- Core of the wheel that drives a camera dolly along a rail. Datum: inner face of the motor-side bearing plate, outward positive.
- It sits on a 12 mm steel shaft, between two bearing plates whose facing sides are 70 mm apart. The shaft has a flat, 1 mm deep and 8 mm long, centred at 49 mm.
- The rail crosses under the wheel at 20 mm and pushes up with 40 N.
- A rubber tread, 85 mm across, 38 mm wide and 5 mm thick, is cured directly on this part in a mould, which has to find the part's axis.
- Torque up to about 1.35 N m, either way.
- The wheel must run true, as any wobble shows in the film.
- 300 a year.

Running true comes from cutting the rim and the bore in one chucking, so I turn the hub from aluminium bar. The rim is 75 mm across and 38 mm long for the tread, and starts 2 mm from the bearing plate, so the rail passes near the tread's middle.

At the outer end a lip, 78 mm across and 2 mm wide, stands clear of the rubber's seat. The mould grips the hub there, so the tread is centred on metal that was turned with the bore. A 1 mm chamfer at the other end lets the rubber wrap the edge.

The set screw can't go through the tread. A 26 mm boss therefore runs 14 mm out past the lip, and puts an M6 thread over the shaft's flat. The boss ends 14 mm short of the outer plate.

Six 16 mm holes through the body take out about 130 g and leave a 4.5 mm rim.

The part in CadQuery (millimetres):

```python
"""Drive hub. Z points outward from the hub's inner end, which lies 2 mm out from the bearing plate's face."""

import cadquery as cq

LEAD_IN = 0.5
TYRE_W = 38
HUB_D = 75
HUB_EDGE, HUB_LIP, HUB_LIP_D, HUB_BOSS_D, HUB_BOSS_L, HUB_HOLE, HUB_CIRCLE = 1, 2, 78, 26, 14, 16, 50
HUB_SCREW = TYRE_W + HUB_LIP + HUB_BOSS_L / 2
SHAFT_D = 12


def half_section(*points):
    """The (radius, z) outline of a round piece."""
    return cq.Workplane("XZ").polyline(points).close()


rim, face = HUB_D / 2, TYRE_W + HUB_LIP
hub = (
    half_section((0, 0), (rim - HUB_EDGE, 0), (rim, HUB_EDGE), (rim, TYRE_W), (HUB_LIP_D / 2, TYRE_W), (HUB_LIP_D / 2, face),
                 (HUB_BOSS_D / 2, face), (HUB_BOSS_D / 2, face + HUB_BOSS_L), (0, face + HUB_BOSS_L))
    .revolve(360, (0, 0), (0, 1))
    .faces(">Z").workplane(origin=(0, 0, 0)).hole(SHAFT_D)
    .faces(">Z").edges().chamfer(LEAD_IN)
    .faces("<Z").edges(cq.selectors.RadiusNthSelector(0)).chamfer(LEAD_IN)
    .faces(">Z").workplane(origin=(0, 0, 0))
    .polarArray(HUB_CIRCLE / 2, 0, 360, 6).hole(HUB_HOLE)
)
screw = cq.Workplane("YZ", origin=(0, 0, HUB_SCREW)).circle(6 / 2).extrude(HUB_BOSS_D)

result = hub.cut(screw)
```
